A cabinet's swing handle needs a seat on the door. Datums: spindle axis and door face. The 1.5 mm skin has an opening 25.6 mm wide, from 124.3 mm below the axis to 26.3 above. The folded lever, 21.5 mm wide, reaches 127 mm down, its underside 5 mm proud. The spindle has a 15 mm shank, and a 20 mm head whose back lies 4.5 mm deep, over an O-ring of 2 mm cord. A 14 mm lock barrel sits 99 mm down and reaches 11.7 mm deep; from 4 mm deep on, its upper side is cut back to 4.1 mm above its own axis. Its bolt springs upward at 7.7 mm depth, from that cut face to 6.9 mm above the barrel's axis, and needs a catch. A washer on the spindle, 11 mm deep, 24 mm across and 3 mm thick, has two opposite gaps of 130 degrees outside a 9 mm radius; it must be stopped after 90 degrees against 50 N at 120 mm. A clamp plate 10.5 mm deep, with 4.2 mm tapping screws 20 and 80 mm down, holds the seat. 2,000 a year.

Pocket, bearing, lock catch and stops all belong in one piece, so I mould it in PA6 with 30% glass.

The face is 36 x 160 mm and 8 mm high, with sloping sides. Its pocket leaves 0.4 mm each side of the lever. Behind, a 25 x 150 mm rib locates the seat in the door.

The spindle bore tapers from 15.4 to 15.2 mm. Under the head, 1.55 mm of room squeezes the O-ring by 22%, and its drag steadies the open handle. A 2.5 mm ledge catches the lock bolt; the space behind it needs a side core, the only one in the tool.

Two 40 degree lugs stop the washer. 50 N at 120 mm is 6 Nm, or about 285 N on each lug, some 15 MPa in shear.

The screw bosses end 0.4 mm short of the clamp plate, so tightening springs the plate and keeps the joint tight.

The model, in FreeCAD:

```python
"""Handle seat."""

import math

import FreeCAD as App
import Part
from FreeCAD import Vector

SEAM = 0.2
SEAT_W = 36
SEAT_Y = (-129, 31)
SEAT_H = 8
DRAFT = 1
RIM_W, RIM_Y, BACK_W, BACK_Y = 27, (-122, 13.5), 25, (-124, 26)
LEVER_W = 21.5
LEVER_END = -127
LEVER_Z = (5, 13)
LOCK_Y = -99
LOCK_D = 14
HEAD_Z = (-4.5, -1.45)
SHANK_D = 15
BOSS_Z = -11
CORD_ROOM = 1.55
CUP_Y, CUP_Z, LEDGE_Y, LEDGE_Z = -107, -14.7, LOCK_Y + 4.5, (-7.5, -5)
CLAMP_Z, CLAMP_DRAW, CLAMP_SCREWS = -10.5, 0.4, (-20, -80)  # the screws spring the clamp down by its draw
STOP_ARCS = [(a - 20, a + 20) for a in (0, 180)]
STOP_R = 9
T_STOP = 3
O = [(0, 0)]
X, Y, Z = Vector(1, 0, 0), Vector(0, 1, 0), Vector(0, 0, 1)


def inset(span, taper):
    return abs(span[1] - span[0]) * math.tan(math.radians(taper))


def boss(span, points, size, taper=DRAFT, arc=(0, 360)):
    """Circles of a diameter, extruded."""
    (z0, r0), (z1, r1) = sorted([(span[0], size / 2), (span[1], size / 2 - inset(span, taper))])
    return [
        Part.makeCone(r0, r1, z1 - z0, Vector(x, y, z0), Z, arc[1] - arc[0]).rotated(Vector(x, y, 0), Z, arc[0])
        for x, y in points
    ]


def oblong(span, y, w, taper=DRAFT, ends=(1, 1)):
    """Drafted block; ends tells which of its two y ends have draft."""
    # the wedge tapers along its own y, which is turned to -z
    (h0, a), (h1, b) = sorted([(-span[0], 0), (-span[1], inset(span, taper))])
    wedge = Part.makeWedge(
        a - w / 2, h0, y[0] + a * ends[0], y[0] + b * ends[0], b - w / 2,
        w / 2 - a, h1, y[1] - a * ends[1], y[1] - b * ends[1], w / 2 - b,
    )
    return wedge.rotated(Vector(), X, -90)


def slot(span, y0, y1, w):
    a, b = y0 + w / 2, y1 - w / 2
    rounds = boss(span, [(0, a)], w, arc=(180, 360)) + boss(span, [(0, b)], w, arc=(0, 180))
    return oblong(span, (a, b), w, ends=(0, 0)).fuse(rounds).removeSplitter()


def turned(*profile, arc=(0, 360)):
    points = [Vector(x, 0, z) for x, z in profile]
    face = Part.Face(Part.makePolygon(points + points[:1]))
    return face.revolve(Vector(), Z, arc[1] - arc[0]).rotated(Vector(), Z, arc[0])


def cup(w, top, span):
    block = oblong(span, (CUP_Y, top), w, ends=(0, 1))
    return block.fuse(boss(span, [(0, CUP_Y)], w, arc=(180, 360))).removeSplitter()


def outline(w, y, z):
    corners = [(-w / 2, y[0]), (w / 2, y[0]), (w / 2, y[1]), (-w / 2, y[1]), (-w / 2, y[0])]
    return Part.makePolygon([Vector(cx, cy, z) for cx, cy in corners])


CUP_W, CUP_TOP, POCKET_Z, SEAT_WALL = LOCK_D + 3.6, LOCK_Y + 8.8, LEVER_Z[0] - 0.3, 2.2


def seat_window():
    """Room for the lock's bolt behind the ledge, formed by a side core."""
    y = CUP_TOP - 3
    core = oblong((0, 2.5 * CUP_W - 0.5), (y - 3.2, y + 3.2), 5.4, taper=0.6)
    return core.rotated(Vector(), Y, 90).translated(Vector(-2 * CUP_W, 0, LEDGE_Z[0] - 2.3))


under = POCKET_Z - SEAT_WALL
screws = [(0, y) for y in CLAMP_SCREWS]

seat = Part.makeLoft(
    [
        outline(SEAT_W, SEAT_Y, 0),
        outline(SEAT_W - 0.2, (SEAT_Y[0] + 0.1, SEAT_Y[1] - 0.1), 1.5),
        outline(RIM_W, RIM_Y, SEAT_H),
    ],
    True,
    True,
)
seat = seat.cut(oblong((0, under), (SEAT_Y[0] + 2.5, BACK_Y[1] - 1), SEAT_W - 4, taper=20))
seat = seat.fuse(oblong((under, -6), BACK_Y, BACK_W))  # rib that locates it in the door
seat = seat.cut(oblong((-6, under), (BACK_Y[0] + 1.8, BACK_Y[1] - 1.8), BACK_W - 3.6))
seat = seat.fuse(boss((under, 0), O, 28))
seat = seat.fuse(boss((0, BOSS_Z), O, BACK_W - 0.8))
seat = seat.fuse(boss((under, CLAMP_Z + CLAMP_DRAW), screws, 9))
seat = seat.fuse(cup(CUP_W + 2 * SEAT_WALL + 0.6, CUP_TOP + SEAT_WALL, (under, CUP_Z)))
for arc in STOP_ARCS:
    seat = seat.fuse(
        turned(
            (STOP_R + 0.3, BOSS_Z),
            (11.8, BOSS_Z),
            (11.75, BOSS_Z - T_STOP + SEAM),
            (STOP_R + 0.35, BOSS_Z - T_STOP + SEAM),
            arc=arc,
        )
    )
seat = seat.removeSplitter()
seat = seat.cut(slot((SEAT_H, POCKET_Z), LEVER_END - 0.5, LEVER_W / 2, LEVER_W + 0.8))
seat = seat.cut(
    turned(
        (0, SEAT_H),
        (12.2, SEAT_H),
        (12.1, 2),
        (10.35, 2),
        (10.2, HEAD_Z[0] - CORD_ROOM),
        (SHANK_D / 2 + 0.2, HEAD_Z[0] - CORD_ROOM),
        (SHANK_D / 2 + 0.1, BOSS_Z),
        (0, BOSS_Z),
    )
)
seat = seat.cut(cup(CUP_W, CUP_TOP, (POCKET_Z, LEDGE_Z[1])))
seat = seat.cut(cup(CUP_W - 0.34, LEDGE_Y, (LEDGE_Z[1], CUP_Z + SEAT_WALL)))
seat = seat.cut(seat_window())
seat = seat.cut(boss((CLAMP_Z, under), screws, 3.6, taper=0.5))

result = seat.removeSplitter()
Part.show(result)
```
